Each forewing of our 26 g butterfly robot needs a covering that turns the beat into lift; 40 a year, right and left together.

Measure from the wing's root point, x outboard and y forward. The 0.8 mm leading-edge rod leaves at 66° from x, runs straight to 19 mm, then bends clockwise without a kink: radius 300 through 5°, 155 through 44°, 211 through 41°. Four ribs under the covering end at (271, 77), (244, 28), (209, −19) and (152, −66), and must be covered to their ends. A hindwing lies just beneath and carries on behind the line from the root to about (86, −62).

At the root sits a rigid hub with fingers 2.6 mm wide at 66°, 32° and −27°, reaching 19, 16 and 14 mm. It is thicker than the rods and crosses the covering's plane, and the covering must not ride on it.

The wing beats up to 4 times a second. A blocked wing loads the covering with about 0.55 N, spread out. Every tenth of a gram out here costs torque.

Mass at the end of a beating wing matters most, so I take PET film of 0.03 mm. The outline covers about 36,000 mm², which gives 36,000 × 0.03 × 1.39 mg/mm³ = 1.5 g. Film of 0.05 mm would weigh 2.5 g.

It is laser-cut flat from the roll, and the left skin is the right one turned over, so one cutting file serves both.

The front edge follows the leading-edge rod 0.6 mm outside its middle. That leaves 0.2 mm beyond the rod's side for the glue line. From the tip, a 28.6 mm radius leads into a long, nearly straight outer margin and a rounded trailing corner, which pass just outside the four rib ends. The rear edge then runs straight back to the root, over the hindwing.

Round the hub the film is notched with a 0.5 mm gap, so that it lies flat on the rods.

The model, in OpenSCAD:

```openscad
// Forewing skin.

$fn = 96;
ARC_STEP = 0.5;  // degrees per facet of the long arcs

SKIN_T = 0.03;
SKIN_RIM = 0.6;  // beyond the middle of an edge rod
SKIN_GAP = 0.5;  // round the connector
SPAR_ANGLE = 32;
EDGE_ANGLE = 66;
EDGE_ARCS = [[300, 5], [155, 44], [211, 41]];  // radius and turn, from the socket outward
MARGIN_ARCS = [[28, 96], [700, 8], [200, 22], [65, 67]];  // free edge of the skin: tip, outer margin, trailing corner
LOOP_ANGLE = -67;  // the hindwing's middle line
LOOP_SPREAD = 40;  // each leg from it
FINGER_W = 2.6;
FINGER_CORNER = 0.4;
EDGE_FINGER = 19;
SPAR_FINGER = 16;
LOOP_FINGER = 14;
CROTCHES = [[7, 0.8], [8, 3], [4, 3], [2.5, 20]];  // distance and radius of the web after each finger
FINGERS = [  // direction, length
    [EDGE_ANGLE, EDGE_FINGER],
    [SPAR_ANGLE, SPAR_FINGER],
    [LOOP_ANGLE + LOOP_SPREAD, LOOP_FINGER],
    [LOOP_ANGLE - LOOP_SPREAD, LOOP_FINGER],
];

function polar(length, angle) = length * [cos(angle), sin(angle)];

function unit(v) = v / norm(v);

// Points of an arc of radius r that rounds corner p between its neighbours a and b.
function rounded(a, p, b, r) =
    let (
        u = unit(a - p),
        v = unit(b - p),
        half = acos(u * v) / 2,
        inward = unit(u + v),
        centre = p + inward * r / sin(half),
        middle = atan2(-inward[1], -inward[0]),
        swing = sign(cross(u, v)) * (90 - half),
        n = max(2, ceil($fn * (180 - 2 * half) / 360))
    )
    [for (k = [0:n]) centre + polar(r, middle + swing * (1 - 2 * k / n))];

// A star of four tapered fingers with round webs between them.
module connector_outline() {
    corners = [  // point, radius
        for (i = [0:len(FINGERS) - 1])
            let (
                angle = FINGERS[i][0],
                length = FINGERS[i][1],
                following = FINGERS[(i + 1) % len(FINGERS)][0],
                web = angle - (angle - following + 360) % 360 / 2
            )
            each [
                [polar(length, angle) + polar(FINGER_W / 2, angle + 90), FINGER_CORNER],
                [polar(length, angle) + polar(FINGER_W / 2, angle - 90), FINGER_CORNER],
                [polar(CROTCHES[i][0], web), CROTCHES[i][1]],
            ]
    ];
    n = len(corners);
    polygon([
        for (i = [0:n - 1])
            each rounded(corners[(i + n - 1) % n][0], corners[i][0], corners[(i + 1) % n][0], corners[i][1])
    ]);
}

// Clockwise arcs without a kink, onward from start.
function arc_chain(start, heading, arcs, out, i = 0) =
    i == len(arcs) ? [] :
    let (
        r = arcs[i][0] + out,
        turn = arcs[i][1],
        centre = start + polar(r, heading - 90),
        n = ceil(turn / ARC_STEP),
        points = [for (k = [1:n]) centre + polar(r, heading + 90 - turn * k / n)]
    )
    concat(points, arc_chain(points[n - 1], heading - turn, arcs, out, i + 1));

// A line from start to length along a ray from the root point, then clockwise arcs without a kink; out shifts it to its outer side.
function bow(angle, start, length, arcs, out = 0) =
    let (
        shift = polar(out, angle + 90),
        end = polar(length, angle) + shift
    )
    concat([polar(start, angle) + shift, end], arc_chain(end, angle, arcs, out));

// Film inside edge, closed through corners, and notched round the connector.
module skin(edge, corners) {
    linear_extrude(height = SKIN_T, center = true)
        difference() {
            polygon(concat(edge, corners));
            offset(r = SKIN_GAP) connector_outline();
        }
}

edge = bow(EDGE_ANGLE, 0, EDGE_FINGER, concat(EDGE_ARCS, MARGIN_ARCS), SKIN_RIM);

skin(edge, [polar(LOOP_FINGER, LOOP_ANGLE + LOOP_SPREAD), [0, 0]]);
```
